A vehicle wheel, 125 mm in diameter and 56 mm wide with a polyurethane tread cast on it, needs its metal core. From the wheel's inner side, an 84 mm hub housing reaches 45 mm into it. At 46 mm the core seats on a shaft with a 22.95 mm pilot, six M6 threads on a 38 mm circle starting at 0°, and two 4 mm dowels on that circle at −30° and 150°. Drawn home on that seat, the core must also press on a sleeve round the shaft, 55 mm outside, which preloads the wheel bearings. Load is 4.9 kN, at worst 9.8 kN, at mid-width; peak torque is 93 N m. Any spare core must fit any shaft, with the dowels' distance varying by ±0.02 mm, and screws must not stand out. We wear out or build 800 a year.

The core is a cup around the hub: turned from C45, 112 mm outside, which leaves 6.5 mm for the tread. The 92 mm bore clears the housing by 4 mm all round and leaves a 10 mm rim. Three grooves, 4 mm wide and 1.5 mm deep, key the tread along the axle; the lands between them are knurled afterwards, to key it round.

A 10 mm web seats on the shaft, centred by a 23 mm bore; its flat inner face reaches past the sleeve and presses it home. The worst load acts 18 mm from that seat: 9.8 × 18 = 177 N m, or about 3 kN on the most loaded M6. The heads sink 6.3 mm and leave 3.7 mm of web under them.

If the screws slip, 93 N m over 38 mm puts 2.4 kN on each dowel. Two round holes would not fit every shaft, so one is round and the other a radial slot, 4.05 × 4.35 mm. Its flanks still lie across the force, so both dowels bear it.

The model, in CadQuery:

```python
"""Wheel core."""

import math
import cadquery as cq

LEAD = 0.5  # lead-in chamfer of seats, spigots and shaft ends
BREAK = 0.3  # chamfer of small holes
# ISO 4762, with its clearance hole and counterbore
M6_CLEAR = 6.6
M6_SINK_D = 11
M6_SINK = 6.3


def polar(r, angle):
    return (r * math.cos(math.radians(angle)), r * math.sin(math.radians(angle)))


def bolt_circle(d, count, start=0):
    return [polar(d / 2, start + k * 360 / count) for k in range(count)]


TREAD_W = 56
CORE_D = 112
CORE_GROOVES = (10, 26, 42)  # with a knurl between them, they key the tread along the axle and round it
CORE_GROOVE_W = 4
CORE_GROOVE_D = 109
CORE_BORE = 92
CORE_BORE_CHAMFER = 1
CORE_WEB = 10
WHEEL_PILOT_D = 23
WHEEL_PCD = 38
WHEEL_SCREWS = bolt_circle(WHEEL_PCD, 6)
WHEEL_DOWEL_ANGLE = -30
WHEEL_DOWELS = bolt_circle(WHEEL_PCD, 2, WHEEL_DOWEL_ANGLE)
SMALL_DOWEL_D = 4
DOWEL_SLOT_W = 4.05  # each flank within 0.015 of its place, taken from the pilot and the round hole
DOWEL_SLOT_RUN = 0.3  # between the centres of its round ends

WEB_Z = TREAD_W - CORE_WEB

# Half the section of the turned piece, revolved about Z
core = (
    cq.Workplane("XZ")
    .polyline(
        [
            (CORE_D / 2, 0),
            (CORE_D / 2, TREAD_W),
            (WHEEL_PILOT_D / 2 + BREAK, TREAD_W),
            (WHEEL_PILOT_D / 2, TREAD_W - BREAK),
            (WHEEL_PILOT_D / 2, WEB_Z + LEAD),
            (WHEEL_PILOT_D / 2 + LEAD, WEB_Z),
            (CORE_BORE / 2 - CORE_BORE_CHAMFER, WEB_Z),
            (CORE_BORE / 2, WEB_Z - CORE_BORE_CHAMFER),
            (CORE_BORE / 2, CORE_BORE_CHAMFER),
            (CORE_BORE / 2 + CORE_BORE_CHAMFER, 0),
        ]
    )
    .close()
    .revolve(360, (0, 0, 0), (0, 1, 0))
)

for z in CORE_GROOVES:
    groove = (
        cq.Workplane("XY", origin=(0, 0, z))
        .circle(CORE_D / 2)
        .circle(CORE_GROOVE_D / 2)
        .extrude(CORE_GROOVE_W)
    )
    core = core.cut(groove)

result = (
    core.faces(">Z")
    .workplane(origin=(0, 0, TREAD_W))
    .pushPoints(WHEEL_SCREWS)
    .cboreHole(M6_CLEAR, M6_SINK_D, M6_SINK)
    .pushPoints(WHEEL_DOWELS[:1])
    .hole(SMALL_DOWEL_D)
    .pushPoints(WHEEL_DOWELS[1:])
    .slot2D(DOWEL_SLOT_RUN + DOWEL_SLOT_W, DOWEL_SLOT_W, WHEEL_DOWEL_ANGLE)
    .cutThruAll()
)
```
